This is the front enclosure of a robot's control cabinet, which holds 230 V equipment and stands beside people at a bench. It wraps round two horizontal plates, 12 and 10 mm thick, centred at heights of 206 and 880 mm, whose flat sides lie at y ±168.5 and whose front is an arc of 478.5 mm radius reaching x -176.5, with 58.5 mm corners; their edges have M4 threads at x -70 and 110 on both sides. A back enclosure of the same outline meets it at x 120, the platform's top is at a height of 200 mm and a cover above starts at 891 mm; it carries no load but knocks, must come off for service, and 60 are made a year. An earth lead from the lower plate ends in an M4 ring lug, which is fastened to the panel's inside at x -10, y 168.5 and a height of 310 mm.

Live parts behind it and knocks from outside call for steel, and the outline curves in one direction only, so a flat laser-cut blank can be rolled and bent to it with no forming tool. I use 1.5 mm DC01 with powder coat. A loose mains wire could make a steel panel live, so it must be earthed: an M4 x 10 weld stud, a separate piece that the program doesn't draw, is welded on for the earth lead before coating, and its thread is masked from the powder.

The inside follows the two plates exactly, which makes the outside 340 mm wide with 60 mm corners and a front of 480 mm radius. That slight crown also stiffens a face that would drum if it were flat. The panel runs from 201 to 890 mm, 1 mm clear of platform and cover, and stops 0.5 mm before x 120, so it shares a 1 mm seam with the back.

Eight holes take M4 screws. They are 5.5 mm wide, because a rolled panel this long won't bring every hole exactly over its thread. The cut edges are broken by 0.3 mm for the hands that lift it off.

CAD program (build123d, mm):

```python
"""Cabinet front."""

import math
from collections import Counter
from typing import NamedTuple
from build123d import *

PITCH = {2.5: 0.45, 3: 0.5, 4: 0.7, 5: 0.8, 6: 1, 8: 1.25, 10: 1.5, 12: 1.75, 16: 2}
TAP_DRILL = {2.5: 2.05, 3: 2.5, 4: 3.3, 5: 4.2, 6: 5, 8: 6.8, 10: 8.5, 12: 10.2, 16: 14}
CLEAR = {2.5: 2.9, 3: 3.4, 4: 4.5, 5: 5.5, 6: 6.6, 8: 9, 10: 11, 12: 13.5, 16: 17.5}
PANEL_SEAM = 1
EDGE_BREAK = 0.3  # on cut edges that a hand meets
PANEL_HOLE = 5.5  # for M4: takes up what bending, forming and welding stray
CROWN_ANGLE = 14
CABINET = (-178, 185, 170, 480, 60, 40)
CABINET_Z = (201, 890)
PANEL = 1.5
POST_X = 70
CABINET_SEAM_X = 120
FLOOR_Z = (200, 212)
ROOF_Z = (875, 885)
DRAWER = (220, 150, 60)
DRAWER_Z = 222
FAN_BOLTS = 82.5
FAN_Y = 55
FAN_Z = 345
AIR_SLOT = (70, 5)
AIR_PITCH = 10
DEVICES_Z = 440
INLET_AT, MAIN_SWITCH_AT, *SAFETY_SOCKETS_AT, SERVICE_AT = ((y, DEVICES_Z) for y in (-95, -30, 20, 55, 100))
HATCH = (250, 400)
HATCH_Z = 680
HATCH_LAP = 20
HATCH_PITCH = 165
CLINCH_HOLE = 5.4
INLET_BOLTS = 42
DEVICE_HOLE = 22.3
FLIP = Rot(180, 0, 0)
FACING = {"+x": Location(Plane.YZ), "-x": Rot(0, 0, 180) * Location(Plane.YZ), "-y": Rot(90, 0, 0), "+y": Rot(-90, 0, 0), "+z": Location(), "-z": FLIP}


class Holes(NamedTuple):
    """Like holes; the z of each mouth points out of the piece. kind: drill, ream or tap (through); blind (tapped, with a deeper core hole) or socket (blind and reamed)."""
    mouths: list
    d: float
    depth: float
    kind: str = "drill"
    sink: float = 0
    counterbore: tuple = ()
    fine: float = 0  # the pitch of a fine thread

    @property
    def core(self):
        return round(self.d - self.fine + 0.01, 1) if self.fine else TAP_DRILL[self.d]

    def at(self, place):
        return self._replace(mouths=[place * p for p in self.mouths])


def mouths(way, *points):
    return [Pos(*p) * FACING[way] for p in points]


def both_sides(*points):
    return [p for x, y, z in points for p in (Pos(x, y, z) * FACING["+y"], Pos(x, -y, z) * FACING["-y"])]


def chamfered(points):
    """A profile's corners (r, z); a third number breaks that corner."""
    out = []
    for before, p, after in zip(points[-1:] + points[:-1], points, points[1:] + points[:1]):
        out += [tuple(p[i] + (q[i] - p[i]) * p[2] / math.dist(p[:2], q[:2]) for i in (0, 1)) for q in (before, after)] if len(p) > 2 else [p]
    return out


def outline(points, plane=Plane.XY):
    """A sketch through corners; a third number rounds that corner."""
    with BuildSketch(plane) as sketch:
        with BuildLine():
            Polyline(*[p[:2] for p in points], close=True)
        make_face()
        for p in (p for p in points if len(p) > 2):
            fillet(sketch.vertices().sort_by_distance((p[0], p[1], 0))[0], p[2])
    return sketch.sketch


def turned(points, rounded=False):
    with BuildPart() as part:
        revolve(outline(points if rounded else chamfered(points), Plane.XZ), Axis.Z)
    return part.part


def prism(sketch, z0, z1):
    with BuildPart() as part:
        extrude(Pos(0, 0, z0) * sketch, z1 - z0, dir=(0, 0, 1))
    return part.part


def block(x, y, z, r=0):
    """A block between pairs of coordinates, its upright edges rounded by r."""
    return prism(outline([(x[i], y[k], r)[:3 if r else 2] for i, k in ((0, 0), (1, 0), (1, 1), (0, 1))]), *z)


def about(size, middle=0):
    return middle - size / 2, middle + size / 2


def cut(*shapes):
    for shape in shapes:
        add(shape, mode=Mode.SUBTRACT)


def drill(patterns):
    for h in patterns.values() if isinstance(patterns, dict) else patterns:
        r = h.d / 2
        mouth, floor = [(r, 0)], [(0, -h.depth)]
        if h.sink:
            mouth = [(h.sink / 2, 0), (r, r - h.sink / 2)]
        if h.counterbore:
            mouth = [(h.counterbore[0] / 2, 0), (h.counterbore[0] / 2, -h.counterbore[1]), (r, -h.counterbore[1])]
        if h.kind == "blind":
            core, deep = h.core / 2, h.depth + 3 * (h.fine or PITCH[h.d])
            floor = [(core, -h.depth), (core, -deep), (0, -deep - 0.6 * core)]
        if h.kind == "socket":
            floor = [(0, -h.depth - 0.6 * r)]
        bit = turned([(0, 0), *mouth, (r, -h.depth), *floor])
        with Locations(*h.mouths):
            cut(bit)


def skin_corners(sizes, inside=0):
    """The rounded corners of a panel outline, from its back on the left round the front."""
    front, (back, half, crown, before, behind) = sizes[0] + inside, (v - inside for v in sizes[1:])
    a = math.radians(CROWN_ANGLE)
    apex = front - crown * (1 / math.cos(a) - 1)
    cheek = apex + half * math.tan(a)
    return [(back, -half, behind), (cheek, -half, before), (apex, 0, crown), (cheek, half, before), (back, half, behind)]


def cabinet_screws(front, z, inside=0):
    return both_sides(*[(x, CABINET[2] - inside, sum(z) / 2) for x in ((-POST_X, CABINET_SEAM_X - 10) if front else (CABINET_SEAM_X + 10,))])


def cabinet_openings():
    """In the back, across and up"""
    with BuildSketch() as sketch:
        with Locations((0, DRAWER_Z + DRAWER[2] / 2 - 2)):
            RectangleRounded(DRAWER[1] + 3, DRAWER[2] + 8, 1.5)
        with Locations(INLET_AT):
            RectangleRounded(32.5, 24.5, 1.5)  # IEC 60320 C20
            with GridLocations(INLET_BOLTS, 0, 2, 1):
                Circle(CLEAR[3] / 2)
        with Locations(MAIN_SWITCH_AT, SERVICE_AT):
            Circle(DEVICE_HOLE / 2)
        with Locations(*SAFETY_SOCKETS_AT):
            Circle(16.3 / 2)
        with Locations((FAN_Y, FAN_Z), (-FAN_Y, FAN_Z)), GridLocations(0, AIR_PITCH, 1, 7):
            SlotOverall(*AIR_SLOT)
        with Locations((FAN_Y, FAN_Z), (-FAN_Y, FAN_Z)), GridLocations(FAN_BOLTS, FAN_BOLTS, 2, 2):
            Circle(CLEAR[4] / 2)
        with Locations((0, HATCH_Z)):
            RectangleRounded(HATCH[0] - 2 * HATCH_LAP, HATCH[1] - 2 * HATCH_LAP, 10)
        with Locations(*hatch_screws(0)):
            Circle(CLINCH_HOLE / 2)
    return sketch.sketch


def hatch_screws(out):
    return mouths("+z", *[(y, HATCH_Z + k * HATCH_PITCH, out) for y in about(HATCH[0] - HATCH_LAP) for k in (-1, 0, 1)])


def half_space(front, seam_x):
    return block((-400, seam_x - PANEL_SEAM / 2) if front else (seam_x + PANEL_SEAM / 2, 400), about(800), (0, 1700))


def cut_edges(sheet):
    """Where a panel's two faces meet its outline and its openings; round holes stay sharp."""
    rims = Counter(e for f in sheet.faces() if f.area < PANEL * f.outer_wire().length for e in f.edges())
    return [e for e, count in rims.items() if count == 1 and not e.is_closed and e.length > 2 * PANEL]


front = True
sizes = CABINET
z = CABINET_Z
seam_x = CABINET_SEAM_X
front = front
screws = cabinet_screws(front, FLOOR_Z) + cabinet_screws(front, ROOF_Z)
openings = cabinet_openings

with BuildPart() as part:
    add(prism(outline(skin_corners(sizes)), *z))
    cut(prism(outline(skin_corners(sizes, PANEL)), *z))
    add(half_space(front, seam_x), mode=Mode.INTERSECT)
    drill([Holes(screws, PANEL_HOLE, PANEL)])
    if not front:
        extrude(Plane.YZ.offset(sizes[1]) * openings(), -PANEL, mode=Mode.SUBTRACT)
    chamfer(cut_edges(part.part), EDGE_BREAK)

result = part.part
```
